Job: one sheet of a permanent-magnet rotor's core. The finished stack is 50 mm long and turns at up to 6000 rpm.

It is pressed on a knurled shaft seat of 24.09 mm. Ten magnets are bonded round it, each 12 mm wide with a flat underside and 3.6 mm high at the crown. A 0.2 mm band goes over them, and the stator's bore is 48 mm; leave a running gap of 0.5 mm. An end plate lies against each end of the stack, with five 3 mm holes on a 16 mm radius that can clear anything standing proud.

The magnets' flux is steady in this core: 0.22 mWb each way from a pole. Peak torque is 8.5 N m. We build 50,000 motors a year.

Working in from the bore: 24 less 0.5 of gap, 0.2 of band and 3.6 of magnet puts the magnet's seat at 19.7 mm from the axis. The outline is therefore ten-sided, with flats at that distance.

A rib 0.5 mm high stands between each two flats. It leaves 12.1 mm for a 12 mm magnet, so the magnets locate themselves while the bond cures.

The flux hardly changes here, so thin low-loss sheet would be wasted. M400-50A at 0.5 mm is cheaper and needs fewer strokes. Between bore and flat there are 7.7 mm of steel, and 0.22 mWb over 50 mm gives only 0.6 T.

The bore is 24 mm, 0.09 mm under the knurl, which bites in and carries the torque. Five half-sheared pegs, 2 mm across on a 16 mm radius, lock the sheets. The last ones stand 0.2 mm proud into the end plate's holes.

The model, in CadQuery:

```python
"""Rotor lamination."""

import math
import cadquery as cq

SEAT_D = 24
POLES = 10
SHEET = 0.5
PEG_H = 0.2
ROTOR_PEG = (2, 16, 5)
ROTOR_FLAT = 19.7
MAGNET_W = 12


def polar(r, degrees):
    return r * math.cos(math.radians(degrees)), r * math.sin(math.radians(degrees))


def lamination(outline, thickness, pegs):
    """One sheet, with pegs above and pits below that lock it to its neighbours."""
    # The die presses each peg 0.01 tight into the next pit; here they are size on size
    # A motor maker's die can take rotor and stator sheets from one strip; here the rotor's has its own, as it is thicker than the stator's
    d, r, count = pegs
    pits = cq.Workplane("XY").polarArray(r, 0, 360, count).circle(d / 2).extrude(PEG_H)
    return outline.extrude(thickness).union(pits.translate((0, 0, thickness))).cut(pits)


def around(half, count):
    """A closed outline from the corners of half a pitch, mirrored about x and repeated."""
    pitch = [(x, -y) for x, y in half[::-1]] + half
    out = []
    for k in range(count):
        c, s = polar(1, k * 360 / count)
        out += [(x * c - y * s, x * s + y * c) for x, y in pitch]
    return out


ROTOR_OUTLINE = around([(ROTOR_FLAT, MAGNET_W / 2 + 0.05), (ROTOR_FLAT + 0.5, MAGNET_W / 2 + 0.05)], POLES)  # a rib between each two magnets

outline = cq.Workplane("XY").polyline(ROTOR_OUTLINE).close().moveTo(0, 0).circle(SEAT_D / 2)

result = lamination(outline, SHEET, ROTOR_PEG)
```
